This spindle turns with the handwheel of a balancing valve and drives the closing disc without rising itself. Heights are from the bonnet's thrust shoulder, up positive.

- Bonnet: 12 mm bore from 0 to 17 mm, to be sealed; the spindle enters from below through a 16 mm opening. A thrust washer 12.2 x 15.5 x 0.5 mm lies under the shoulder.
- Disc: M12 x 1.5 left-hand female thread, 23.5 mm deep. Its top is at -11 mm when shut and must be stopped at -3.5 mm.
- Memory screw inside: M8 x 1, 42.5 mm long, with a 5.42 mm shank and a 4 x 1 mm O-ring. It moves 8 mm and is set from above with a 3 mm hex key.
- Wheel: hexagon socket 10.05 mm across flats, from 19.5 to 32 mm, held by an M7 screw entering 8.5 mm.
- 3 N m from the wheel; 1,500 N upward when closing; 2,200 N between disc and memory screw.
- Water at 20.7 bar, up to 121 °C. 20,000 a year.

Everything here is round except the wheel's drive, so the stem is turned from brass C360, drilled and tapped from both ends, and given a milled hexagon of 10 mm.

A collar of 15.5 x 3 mm passes the opening, carries the thrust washer on top and stops the disc underneath. It also keeps the water from blowing the stem out. A groove for a 12 mm circlip, just above the bonnet, holds the stem the other way. Two O-ring grooves, 9.5 mm in diameter, squeeze 1.5 mm rings by 17% in the 12 mm bore.

Inside, the M8 thread is followed by a reamed 5.5 mm bore for the memory screw's ring, then a 4.2 mm passage for the key. The weakest section lies between the M12 and M8 threads, where the wall is 1.1 mm: 2200 N / 31 mm² = 71 MPa.

The part in FreeCAD (millimetres):

```python
"""Stem. Origin under its collar, 3.5 mm below the bonnet's thrust shoulder; up is positive."""

import math
import FreeCAD as App
import Part
from FreeCAD import Vector

COLLAR_D = 15.5
COLLAR_H = 3
STEM_D, STEM_FOOT, STEM_TOP, STEM_AF, STEM_CORNERS, STEM_HEX = 11.94, -21, 35.5, 10, 11.3, 12.8
DRIVE_D = 12
DRIVE_RELIEF = (9.8, 3.15)
STEM_RING, STEM_GROOVES, STEM_GROOVE = (9.5, 1.5), (7, 12.5), 2
CLIP_D = 11.5
CLIP_SLOT = 1.1
CLIP_Z = 20.6
STOP_D = 8
STOP_DRILL = 7
SCREW_D = 7
SCREW_DRILL = 6
STEM_THREAD, STEM_DEPTH, STEM_BORE, STEM_BORE_END, KEY_PASSAGE = 14.5, 16, 5.5, 17, 4.2
TOP_THREAD, TOP_DEPTH = 10, 12
REAM_STOCK = 0.2
REAM_SHORT = 0.8
LEAD_IN = 30


def point(d):
    """Length of a 118 degree drill point."""
    return d / 2 / math.tan(math.radians(59))


def lead_in(d):
    """Length of a cone that narrows by d to lead an O-ring in."""
    return d / 2 / math.tan(math.radians(LEAD_IN))


def turned(*outline):
    """Revolves an outline of (diameter, height), closed along its axis."""
    corners = [(d / 2, z) for d, z in outline]
    corners = [(0, corners[0][1])] * (corners[0][0] > 0) + corners + [(0, corners[-1][1])] * (corners[-1][0] > 0)
    face = Part.Face(Part.makePolygon([Vector(0, r, z) for r, z in corners + corners[:1]]))
    return face.revolve(Vector(0, 0, 0), Vector(0, 0, 1), 360)


def reamed(d, mouth, floor):
    """A flat-bottomed hole that is reamed nearly to its floor."""
    return turned((d, mouth), (d, floor - REAM_SHORT), (d - REAM_STOCK, floor - REAM_SHORT), (d - REAM_STOCK, floor))


def ring(bore, outside, z, height):
    """A washer, or what a grooving tool takes."""
    base = Vector(0, 0, z)
    return Part.makeCylinder(outside / 2, height, base).cut(Part.makeCylinder(bore / 2, height, base))


def hexagon(af, z, height, outside):
    """What milling a hexagon with flats toward y takes from a round of that outside diameter."""
    r = af / 2 / math.cos(math.radians(30))
    corners = [Vector(r * math.cos(math.radians(a)), r * math.sin(math.radians(a)), z) for a in range(0, 360, 60)]
    prism = Part.Face(Part.makePolygon(corners + corners[:1])).extrude(Vector(0, 0, height))
    return Part.makeCylinder(outside / 2, height, Vector(0, 0, z)).cut(prism)


STEM_LOWER = [(DRIVE_D - 2, STEM_FOOT), (DRIVE_D, STEM_FOOT + 1), (DRIVE_D, 0), (COLLAR_D - 0.6, 0), (COLLAR_D, 0.3)]
STEM_UPPER = [(COLLAR_D, COLLAR_H), (STEM_D, COLLAR_H), (STEM_D, STEM_TOP - STEM_HEX), (STEM_CORNERS, STEM_TOP - STEM_HEX + 0.8),
              (STEM_CORNERS, STEM_TOP - 0.5), (STEM_CORNERS - 1, STEM_TOP)]

thread, floor, top = STEM_FOOT + STEM_THREAD, STEM_FOOT + STEM_DEPTH, STEM_TOP - TOP_DEPTH

stem = turned(*STEM_LOWER, *STEM_UPPER)
stem = stem.cut(ring(DRIVE_RELIEF[0], COLLAR_D, -DRIVE_RELIEF[1], DRIVE_RELIEF[1]))
for z in STEM_GROOVES:
    stem = stem.cut(ring(STEM_RING[0], COLLAR_D, z, STEM_GROOVE))
stem = (
    stem.cut(ring(CLIP_D, COLLAR_D, CLIP_Z, CLIP_SLOT))
    .cut(turned((STOP_D, STEM_FOOT), (STOP_D, thread), (STOP_DRILL, thread), (STOP_DRILL, floor), (0, floor + lead_in(STOP_DRILL))))
    .cut(reamed(STEM_BORE, STEM_FOOT, STEM_BORE_END))
    .cut(turned((KEY_PASSAGE, STEM_BORE_END), (KEY_PASSAGE, top - point(SCREW_DRILL - KEY_PASSAGE)), (SCREW_DRILL, top),
                (SCREW_DRILL, STEM_TOP - TOP_THREAD), (SCREW_D, STEM_TOP - TOP_THREAD), (SCREW_D, STEM_TOP)))
    .cut(hexagon(STEM_AF, STEM_TOP - STEM_HEX, STEM_HEX, COLLAR_D))
)

result = stem.removeSplitter()
Part.show(result)
```
